A flow control valve needs a sliding spool that throttles the inlet so that the drop across a separate metering throttle stays near 0.55 MPa. Take the guide sleeve's outer end as z = 0, outward positive.

- Sleeve: 15 mm bore, floor at z = -24.5. Inlet oil arrives in a groove from z = -16 to -12.
- Throttle: 7.98 mm, sliding through the spool on its axis. Its notches draw oil between z = -24.5 and -19.3, and the spool must seal round it further out. It is hollow, and a 1 mm jet in it brings outlet pressure to the springs' side of the spool.
- Housing: 18 mm room up to a stop face at z = 7, then a 16.5 mm bore.
- Two nested springs push inward, together 70 N at rest. The outer, 12 mm inside and 44 long, ends at z = 46.5; the inner, 11 mm outside and 37 long, at z = 42.

The spool rests against the sleeve, fully open, and must be able to shut off. Flow 35 L/min, pressure 16 MPa; 3,000 a year.

The springs and the wanted drop fix the working area: 70 N / 0.55 MPa = 127 mm². The ring between the 15 mm sleeve and the 8 mm throttle gives 126.

Hardened and ground 100Cr6 holds a diameter of 14.98, so 10 µm a side. Three grooves in the land spread pressure round it and help to centre it.

Four 3.5 mm holes reach from z = -15.5 to -12. They are fully open at rest and shut after 3.5 mm. The 2.5 mm flange meets the housing after 4.5 mm, leaving 1 mm of overlap. Two flats on the flange, 15.2 apart, let oil past it at the outer stop.

The front is hollow, 12.5 mm wide, so that oil reaches the notches. Behind that, 16 mm of 8 mm bore seals on the throttle. An 11.6 mm spigot centres the outer spring, and its end seats the inner one.

The part in OpenSCAD (millimetres):

```openscad
// Compensator spool. Here z = 0 is its front, which at rest lies 23.5 inside the sleeve's outer end; z points outward.

$fn = 96;

LAP_PLAY = 0.02;
EDGE = 0.3;
FLANGE_D = 17.5;
FLANGE_T = 2.5;
SPOOL_BORE = 15;
THROTTLE_BORE = 8;
// run-out for the grinding wheel
UNDERCUT = 0.6;
UNDERCUT_W = 2;
ROOT_R = 0.8;
SPOOL_D = SPOOL_BORE - LAP_PLAY;
LAND_L = 23.5;
SPIGOT_D = 11.6;
SPOOL_L = 28.5;
FLANGE_FLATS = 15.2;
HOLLOW_D = 12.5;
HOLLOW_L = 12.5;
METER_D = 3.5;
METER_Z = 9.75;
METER_HOLES = 4;
BALANCE_Z = [13.5, 16, 18.5];
BALANCE_W = 1.1;
BALANCE_D = 14.2;

// Half the section of a round piece, from [diameter, z] corners.
module half_section(corners) {
    polygon([for (c = corners) [c[0] / 2, c[1]]]);
}

module section() {
    difference() {
        half_section([
            [HOLLOW_D, 0],
            [SPOOL_D - 2 * EDGE, 0],
            [SPOOL_D, EDGE],
            [SPOOL_D, LAND_L - UNDERCUT_W],
            [SPOOL_BORE - UNDERCUT, LAND_L - UNDERCUT_W],
            [SPOOL_BORE - UNDERCUT, LAND_L],
            [FLANGE_D, LAND_L],
            [FLANGE_D, LAND_L + FLANGE_T],
            [SPIGOT_D, LAND_L + FLANGE_T],
            [SPIGOT_D, SPOOL_L - EDGE],
            [SPIGOT_D - 2 * EDGE, SPOOL_L],
            [THROTTLE_BORE + 2 * EDGE, SPOOL_L],
            [THROTTLE_BORE, SPOOL_L - EDGE],
            [THROTTLE_BORE, HOLLOW_L],
            // Rounded root of the hollow
            for (a = [90 : -7.5 : 0])
                [HOLLOW_D - 2 * ROOT_R * (1 - cos(a)), HOLLOW_L - ROOT_R * (1 - sin(a))]
        ]);
        for (z = BALANCE_Z)
            translate([BALANCE_D / 2, z])
                square([SPOOL_D, BALANCE_W]);
    }
}

module spool() {
    intersection() {
        difference() {
            rotate_extrude() section();
            for (k = [0 : METER_HOLES - 1])
                translate([0, 0, METER_Z])
                    rotate([0, 90, k * 360 / METER_HOLES])
                        cylinder(d = METER_D, h = SPOOL_D);
        }
        // Two flats let oil past the flange when it lies on the outer stop
        translate([0, 0, SPOOL_L / 2])
            cube([2 * FLANGE_D, FLANGE_FLATS, 2 * SPOOL_L], center = true);
    }
}

spool();
```
